This part roofs a gas chromatograph's oven and carries what stands on top; x runs from the machine's left face and y from its door. It rests on oven frames at y 32 to 49 and 286 to 303, between a wall at x 431 and a rear panel at y 519, and takes two 300 C inlets, 40 mm across, at (110, 98) and (110, 178), each hung by four screws on a 72 mm circle, a flap motor (31 mm hole square, 22 mm spigot) at (318, 400), the door's two 5 mm pins, dropped in at (10, 10) and (24, 8.8), a 24 mm cable passage at (380, 440), and small gas units and covers. A sampler's feet press down with 155 N each at (14, 55) and (14, 240) and pull up with 95 N each at (134, 55) and (104, 240); make 1,000 a year.

The sampler sets the stiffness, because its feet press near the free left edge. The foot at y 240 loads a span of 254 mm between the frames' screws with about 6.9 N m. A 60 mm strip of flat 2 mm sheet would see some 170 MPa. I fold the left edge down to a depth of 22 mm between the two frames; that flange alone brings it to 43 MPa.

Galvanised sheet of 2 mm, laser cut and folded, suits a hidden part with this many holes, and 2 mm takes tapping screws directly. The sampler's feet pull upward too, so they get 5.4 mm holes for clinched M4 nuts.

Each inlet hangs in a 58 mm hole, which leaves 9 mm of air or fibre round the hot body. The motor's spigot has a 23 mm hole, and the door's pins drop through holes of 6. The rear edge is folded down as well and takes the rear panel's screws.

CAD program (build123d, mm):

```python
"""Deck."""

import math
from build123d import *

ADD, CUT = Mode.ADD, Mode.SUBTRACT
WAYS = {"+x": (1, 0, 0), "-x": (-1, 0, 0), "+y": (0, 1, 0), "-y": (0, -1, 0), "+z": (0, 0, 1), "-z": (0, 0, -1)}


def spots(way, level, at):
    """Places on the plane at that level whose z points that way: screws' heads, feet, pins."""
    k = "xyz".index(way[1])
    return [Location(Plane((*p[:k], level, *p[k:]), x_dir=(0, 1, 0) if k == 0 else (1, 0, 0), z_dir=WAYS[way])) for p in at]


def grid(us, vs):
    return [(u, v) for u in us for v in vs]


def about(middle, size):
    return (middle - size / 2, middle + size / 2)


def polar(r, angle, centre=(0, 0)):
    return (centre[0] + r * math.cos(math.radians(angle)), centre[1] + r * math.sin(math.radians(angle)))


SHEET = 1
CLEAR = {2: 2.4, 2.5: 2.9, 2.9: 3.4, 3: 3.4, 3.5: 4, 4: 4.5, 5: 5.5, 6: 6.6}
THICK_PILOT = {2.9: 2.4, 3.5: 2.9}
CLINCH = {3: 4.2, 4: 5.4}  # holes for self-clinching nuts and standoffs
NEMA17 = (42, 31)
WIDTH = 577
BACK = 520
FRAME_Y, FLANGE = 32, 17  # face of the oven
DECK_TOP = 402
DECK_T = 2
TRIM_TOP = 422
BAY_X = 431  # wall between oven and electronics
OVEN_FRONT = FRAME_Y + SHEET
BAFFLE_Y = OVEN_FRONT + 160
LINER_BACK = BAFFLE_Y + 60
PAD_T = 32
BULKHEAD_Y = LINER_BACK + 1 + PAD_T
DUCT_X = 318
FLAP_Y = 400
INLETS = [(110, 98), (110, 178)]
INLET_WELL_D = 58
INLET_LEG_R = 36
DECK_WAY = (380, 440)
DOOR_PIN = (10, 10)
DOOR_STOP_R = 14
DOOR_STOP_AT = -5
DOOR_STOP = polar(DOOR_STOP_R, DOOR_STOP_AT, DOOR_PIN)
MODULES = [Location(Plane((x, 440, DECK_TOP + 46), (0, 1, 0), (1, 0, 0))) for x in (90, 190)]
CARRIER_T = 1.5
TRAPS = [(40, 400), (40, 460)]
PURGE_REGULATOR = (275, 485)
SHELF_POSTS = [(14, 55), (134, 55), (14, 240), (104, 240)]


def square(centre, size):
    return grid(about(centre[0], size), about(centre[1], size))


def placed(frames, places):
    return [frame * place for frame in (frames if isinstance(frames, list) else [frames]) for place in places]


DECK_SCREWS = spots("+z", DECK_TOP, grid((75, 380), (FRAME_Y + 11,)) + grid((104, 200, 380), (BULKHEAD_Y + 11,)))
REAR_SCREWS = spots("+y", BACK, grid((BAY_X + 12,), (70, 385)) + grid((60, 250), (389,)))
CORNER_SCREWS = spots("+y", BACK + SHEET, grid((WIDTH - 11,), (70, 385)) + [(11, 385)])
INLET_COVER_SCREWS = spots("+z", TRIM_TOP, [(55, 140), (105, 280)])
TRIM_SCREWS = spots("-z", DECK_TOP - DECK_T, grid((180, 330), (12,)))
LID_BRACKET_Y = (304, 342)
LID_BRACKET_SCREWS = spots("+z", DECK_TOP + 2, grid((170, 412), (LID_BRACKET_Y[0] + 6, LID_BRACKET_Y[1] - 6)))
HINGE_SCREWS = spots("+z", DECK_TOP, [(34, 21), (68, 21)])
FLAP_MOTOR_SCREWS = spots("-z", DECK_TOP - DECK_T, square((DUCT_X, FLAP_Y), NEMA17[1]))
INLET_PLACES = spots("+z", DECK_TOP, INLETS)
INLET_PLATE_SCREWS = spots("+z", SHEET, [polar(INLET_LEG_R, 45 + 90 * k) for k in range(4)])
MODULE_SCREWS = spots("+y", -46 + CARRIER_T, grid((-40, 40), (-16,)))
TRAP_SCREWS = spots("+z", DECK_TOP + 2, [(x + 16, y) for x, y in TRAPS])
PURGE_SCREWS = spots("+z", DECK_TOP + 2, grid(about(PURGE_REGULATOR[0], 42), PURGE_REGULATOR[1:]))


def across(axis, level):
    return {"x": Plane.YZ.offset(level), "y": Plane.XZ.offset(-level), "z": Plane.XY.offset(level)}[axis]


def rect(us, vs):
    return [(us[0], vs[0]), (us[1], vs[0]), (us[1], vs[1]), (us[0], vs[1])]


def inset(corners, by):
    """The outline moved to its left, which is inward if it runs anticlockwise."""
    points, moved = [Vector(*c[:2]) for c in corners], []
    for before, here, after in zip(points[-1:] + points, points, points[1:] + points[:1]):
        a, b = (Vector(-way.Y, way.X).normalized() for way in (here - before, after - here))
        moved.append((*tuple(here + (a + b) * by / (1 + a.dot(b)))[:2], math.copysign(1, a.cross(b).Z)))
    return moved


def sketch(axis, level, shape, r=0, by=0):
    """A circle of that diameter, or an anticlockwise outline with corners of radius r (or of their own third number), moved in by `by`."""
    with BuildSketch(across(axis, level)) as drawn:
        if isinstance(shape, list):
            corners = inset(shape, by)
            radii = [(*given, r)[2] and max((*given, r)[2] - turn * by, 0.3) for (_, _, turn), given in zip(corners, shape)]
            Polygon(*[c[:2] for c in corners], align=None)
            for radius in sorted(set(radii) - {0}):
                fillet([v for v in drawn.vertices() if any(math.dist((v.X, v.Y), c[:2]) < 1e-4 and size == radius for c, size in zip(corners, radii))], radius)
        else:
            Circle(shape / 2 - by)
    return drawn.sketch


def pattern(solid, axis, at, mode):
    with Locations(*[place.position for place in spots("+" + axis, 0, at)]):
        add(solid, mode=mode)


def prism(axis, span, shape, mode=ADD, r=0, at=((0, 0),)):
    """An extrusion along an axis between the two levels of span, at each place."""
    pattern(extrude(sketch(axis, min(span), shape, r), abs(span[1] - span[0]), WAYS["+" + axis], mode=Mode.PRIVATE), axis, at, mode)


def block(xs, ys, zs, mode=ADD, r=0):
    prism("z", zs, rect(sorted(xs), sorted(ys)), mode, r)


def fold(axis, span, path, t, r=None):
    """Bent sheet: path is the face that lies outside its first bend, and span its width along the bends."""
    r, points = r or t, [Vector(*p) for p in path]
    turns = [math.copysign(1, (b - a).cross(c - b).Z) for a, b, c in zip(points, points[1:], points[2:])]
    ends = [Vector(-way.Y, way.X).normalized() * t * turns[0] for way in (points[1] - points[0], points[-1] - points[-2])]
    beyond = [tuple(p)[:2] for p in (2 * points[0] - points[1], 2 * points[-1] - points[-2])]
    other = [tuple(points[0] + ends[0]), *inset([beyond[0], *path, beyond[1], (1e4, 3e4)], t * turns[0])[2:-3], tuple(points[-1] + ends[1])]
    radii = [0, *(r + t * (turn == turns[0]) for turn in turns), 0]
    outline = [(*p, radius) for p, radius in zip(path, radii)] + [(*p[:2], radius and 2 * r + t - radius) for p, radius in zip(other, radii)][::-1]
    prism(axis, span, outline[::int(turns[0])])


def pan(xs, ys, zs, **flanges):
    """A sheet with flanges. x0=20 bends its edge at the low x up to the level 20; x0=[(20, 5, 50), ...] does so from 5 to 50 along that edge."""
    spans = dict(x=xs, y=ys, z=zs)
    thin = min(spans, key=lambda a: spans[a][1] - spans[a][0])
    t = spans[thin][1] - spans[thin][0]
    flat = {a: (low + 2.5 * t * (a + "0" in flanges), high - 2.5 * t * (a + "1" in flanges)) for a, (low, high) in spans.items()}
    block(*flat.values())
    for (axis, end), runs in flanges.items():
        along = next(a for a in "xyz" if a not in (axis, thin))
        for level, *run in runs if isinstance(runs, list) else [(runs,)]:
            face, edge = spans[thin][level < spans[thin][0]], spans[axis][int(end)]
            path = [(flat[axis][int(end)], face), (edge, face), (edge, level)]
            fold(along, run or flat[along], [p if axis < thin else p[::-1] for p in path], t)


def holes(places, d, depth=6, above=0):
    """Holes for the screws at these places."""
    with Locations(*[place * Pos(0, 0, (above - depth) / 2) for place in places]):
        Cylinder(d / 2, depth + above, mode=CUT)


with BuildPart() as deck:
    span = (DECK_TOP - DECK_T, DECK_TOP)
    stiffener = (FRAME_Y + FLANGE + 3, BULKHEAD_Y - 3)  # carries the sampler's bracket
    pan((SHEET, BAY_X), (3, BACK - SHEET), span, y1=380, x0=[(380, *stiffener)])
    for corner in ((3, stiffener[0] - 2), (stiffener[1] + 2, BACK - 8)):
        block((SHEET, 8), corner, span)
    prism("z", span, INLET_WELL_D, CUT, at=INLETS)
    prism("z", span, 23, CUT, at=[(DUCT_X, FLAP_Y)])
    prism("z", span, 6, CUT, at=[DOOR_PIN, DOOR_STOP])
    prism("z", span, 24, CUT, at=[DECK_WAY])
    prism("z", span, CLINCH[4], CUT, at=SHELF_POSTS)
    holes(DECK_SCREWS, CLEAR[3.5])
    holes(HINGE_SCREWS, CLEAR[4])
    holes(TRIM_SCREWS + FLAP_MOTOR_SCREWS, CLEAR[3])
    holes(placed(INLET_PLACES, INLET_PLATE_SCREWS), THICK_PILOT[2.9])
    holes(INLET_COVER_SCREWS, THICK_PILOT[3.5], 25)
    holes(LID_BRACKET_SCREWS + TRAP_SCREWS + PURGE_SCREWS + REAR_SCREWS + CORNER_SCREWS + placed(MODULES, MODULE_SCREWS), THICK_PILOT[3.5])

result = deck.part
```
